Inner side of a toy's swinging pod: it closes the shell and carries the hinge. Coordinates (x aft, y out, z up) from the rotor's axis, middle and floor, in mm.

- Pivot: a 5 mm pin through (43, 27.8, 66.7), pointing outward and 50° down. The body's boss ends 0.3 before that point; the pin's 6.8 head bears 13.2 beyond it.
- Shell: rim at y 33.6, screw bosses at (x, z) (-36, 30), (22, 42), (33, 65), (-12, 55), for 2.3 mm screws with 4.4 mm heads.
- Claw plate: lies on y 33.6, with 2.6 holes at x -55, z 27.5 and 36.9.
- Lifting finger: y 25.5 to 28.5, pushes forward from about x 49, z 50 with up to 30 N, for 46° of swing.
- Stop at 48°: a pad at x 48.8 to 52.8, z 56 to 62.
- Pin heads move inside y 29.7.

A child pulls the claws, 130 ahead, with 70 N. 200,000 a year.

One moulding in PA6-GF30, a glass-filled nylon, combines a flat plate and a hinge block. The plate is 1.6 mm thick from y 32, and sunk to 1.1 mm in its open field to save plastic. Round hinge and lug a doubler adds 1.6 mm on the inside, to y 30.4, and ties them to two of the screws.

The hub is 13 mm long and 9.4 mm wide, with 2.2 mm cores against sink marks. Its 5.2 mm bore is drilled in a jig after moulding, because the canted axis crosses the draw. The drill is carbide, as the glass blunts steel.

The finger presses a 4.2 mm lug that reaches in to y 25. At 30 N its root sees 30 × 3.4 / 6.9 mm³ = 15 MPa, and two ribs brace it. A lobe under the pivot carries the lug, and the plate's rear end, at x 49 to 55, lands on the stop pad. Two 2.5 mm pegs locate the claws.

The claw pull sets the material: 6 × 70 × 130 / (5 × 13²) = 65 MPa in the hub. ABS yields near 45 and would hold about 48 N. The nylon bears about 100 even when moist, so the hub holds about 108 N. In ABS a 17 mm hub would do, at 38 MPa, but the pin's head bears at 13.2. The cover weighs 11 g, 2.5 g more than in ABS. Its plate may warp a little, and the four screws pull it flat. The lifting finger is of the same nylon, so the lug is greased.

The pin passes the same 9.1 N m on to the body, and bends with 32 × 9100 / (π × 5³) = 742 MPa. Its designer is asked for steel hardened to class 10.9, which yields above 900. The pin's seat in the body, 12.3 mm deep in ABS, sees 6 × 9100 / (5 × 12.3²) = 72 MPa, and the body's designer is asked to bring that under 45. Until both are done, the hub holds the pull but the hinge as a whole doesn't.

The model, in CadQuery:

```python
"""Left pod cover, in PA6-GF30 for the hub's sake. Outward is -y here."""

import math
import cadquery as cq

WALL = 1.6
DRAFT = 0.7
PLAY = 0.2  # running clearance on a moulded diameter
LEAD = 0.4  # margin beyond the pin's head at the hub's end
PEG = 2.5
CLEAR = 2.6
WELL = 5
WELL_BOSS = 7.2


def polar(at, length, angle):
    return at[0] + length * math.cos(math.radians(angle)), at[1] + length * math.sin(math.radians(angle))


def bearing(a, b):
    return math.degrees(math.atan2(b[1] - a[1], b[0] - a[0]))


POD_AT = (43, -27.8, 66.7)
POD_CANT = 50
POD_PIN = 5
POD_PIN_HEAD = 6.8
POD_HUB_L = 13
POD_HUB_W = 9.4
POD_LUG = (47, 50)
POD_LUG_D = 4
POD_LUG_Y = 25
POD_LUG_RIBS, POD_LUG_RIB = [((37.5, 48.5), 30), ((42.5, 58), 27)], 2.6  # where the lug's two ribs end, and at what y
POD_CORE = 2.2
HUB_CORES = (57.8, 62.3)
POD_IN = 32
POD_RIM = POD_IN + WALL
POD_WEB = 1.1
WING = [(-44, 56), (-31, 63), (-17, 67), (14, 73), (38, 77), (46, 75), (55, 63), (55, 58), (34, 54), (-16, 36), (-44, 40)]
THIGH = [(-14, 43), (36, 60), (40.5, 55), (39, 46), (40.5, 31), (25, 26), (0, 23.5), (-14, 26)]
FIST = [(-63.5, 47), (-44, 56.5), (-36, 53), (-11, 39), (-2, 25), (-14, 21), (-42, 11.5), (-63.5, 17)]
POD_SCREWS = [(-36, 30), (22, 42), (33, 65), (-12, 55)]
POD_SEAT = 32.4
POD_DOUBLER = [(16, 37.5), (25, 37.5), (32, 45), (47.4, 47.1), (49.6, 49.2), (49.6, 52), (47, 56), (47, 66), (37, 66), (35.5, 69), (28.8, 69)]  # ties hub and lug to two screws
POD_FIELD = [(-48, 17.5), (-42, 15), (-14, 24.5), (13, 28), (13, 43), (23, 71), (-17, 64), (-31, 60), (-48, 51)]
POD_TAIL = [(36, 57), (36, 45), (47.5, 46.8), (50, 49), (50, 59)]  # the cover's lobe under the pivot
CLAW_Z = 32.2
CLAW_PITCH = 9.3
CLAW_BASE = -51
CLAW_PEGS = [(CLAW_BASE - 4, CLAW_Z + way * CLAW_PITCH / 2) for way in (1, -1)]


def side(y):
    """The plane y to the left of the middle: its x and y are the toy's x and z."""
    return cq.Workplane("XZ", origin=(0, -y, 0))


def canted(at, cant):
    """Square to a left pivot pin that points outward and down."""
    normal = (0, -math.cos(math.radians(cant)), -math.sin(math.radians(cant)))
    return cq.Workplane(cq.Plane(origin=at, xDir=(1, 0, 0), normal=normal))


def stroke(a, b, width):
    way = bearing(a, b) + 90
    return [polar(a, width / 2, way), polar(a, -width / 2, way), polar(b, -width / 2, way), polar(b, width / 2, way)]


def rounded(corners, radius):
    return cq.Sketch().polygon([*corners, corners[0]]).vertices().fillet(radius)


def pegs(y, spots, d, depth, taper=0):
    """Round bosses or holes, d across on the plane."""
    return side(y).pushPoints(spots).circle(d / 2).extrude(depth, taper=taper)


def pod_hub():
    """The hub's outline across the toy: its two thrust faces are square to the pin."""
    top, way, plate = POD_AT[1:], 180 + POD_CANT, -POD_IN - WALL / 2
    end = polar(top, POD_HUB_L, way)
    lower, upper = [polar(p, POD_HUB_W / 2, way + 90) for p in (top, end)], [polar(top, POD_HUB_W / 2, way - 90), polar(end, POD_PIN_HEAD / 2 + LEAD, way - 90)]
    return [lower[0], upper[0], (plate, upper[0][1] + 0.3), (plate, upper[0][1] + (plate - upper[0][0]) * math.tan(math.radians(POD_CANT))), upper[1], lower[1]]


def pod_hub_solid():
    inner, outer = [
        side(POD_RIM).center(POD_AT[0], POD_AT[2]).rect(POD_HUB_W + 0.2, 40).extrude(depth, taper=DRAFT)
        for depth in (-14, 7)
    ]
    hub = (
        cq.Workplane("YZ", origin=(POD_AT[0] - POD_HUB_W, 0, 0))
        .polyline(pod_hub()).close()
        .extrude(2 * POD_HUB_W)
        .intersect(inner.union(outer))
    )
    for way in (1, -1):  # its inner corners clear the body
        corner = [(way * 1.6, -POD_HUB_W / 2 - 1), (way * (POD_HUB_W / 2 + 1), -1.6), (way * (POD_HUB_W / 2 + 1), -POD_HUB_W / 2 - 1)]
        hub = hub.cut(canted(POD_AT, POD_CANT).workplane(offset=-1).polyline(corner).close().extrude(POD_HUB_L + 1))
    return hub


def lug_rib(end, y):
    """Braces the lug against a hand that pushes the raised pod down."""
    run = cq.Vector(end[0] - POD_LUG[0], 0, end[1] - POD_LUG[1])
    slope = cq.Plane(
        origin=(POD_LUG[0], -POD_LUG_Y - 0.2, POD_LUG[1]),
        xDir=run.cross(cq.Vector(0, 1, 0)),
        normal=cq.Vector(0, run.Length, 0) + run.normalized() * (y - POD_LUG_Y),
    )
    rib = side(POD_IN).polyline(stroke(POD_LUG, end, POD_LUG_RIB)).close().extrude(POD_LUG_Y - POD_IN, taper=1)
    return rib.cut(cq.Workplane(slope).rect(40, 40).extrude(10))


def pod_cover_moulding():
    field = (
        side(POD_RIM).placeSketch(rounded(POD_FIELD, 2)).extrude(POD_WEB - WALL)
        .cut(pegs(POD_RIM, POD_SCREWS, WELL_BOSS + 2, -WALL))
    )
    cover = side(POD_IN).polyline(WING).close().extrude(WALL)
    for outline in (THIGH, FIST, POD_TAIL):
        cover = cover.union(side(POD_IN).polyline(outline).close().extrude(WALL))
    cover = cover.cut(field)
    cover = cover.union(side(POD_IN).placeSketch(rounded(POD_DOUBLER, 1.5)).extrude(-WALL, taper=2))
    cover = cover.union(pod_hub_solid())
    lug = pegs(POD_IN, [POD_LUG], POD_LUG_D + 0.2, POD_LUG_Y - POD_IN, 1.2)  # the lift link's finger presses here
    cover = cover.union(lug.edges(">Y").fillet(1.6))
    for end, y in POD_LUG_RIBS:
        cover = cover.union(lug_rib(end, y))
    cover = cover.union(pegs(POD_RIM, CLAW_PEGS, PEG, 2.5))
    cover = cover.cut(pegs(POD_IN, POD_SCREWS, CLEAR, WALL))
    cover = cover.cut(pegs(POD_SEAT, POD_SCREWS, WELL, -2 * WALL))
    for depth in (POD_HUB_L, -POD_HUB_L):  # core out the hub
        cover = cover.cut(pegs(POD_RIM, [(POD_AT[0], z) for z in HUB_CORES], POD_CORE, depth, -DRAFT))
    return cover


bore = canted(POD_AT, POD_CANT).workplane(offset=-1).circle((POD_PIN + PLAY) / 2).extrude(POD_HUB_L + 2)
result = pod_cover_moulding().cut(bore)  # drilled in a jig
```
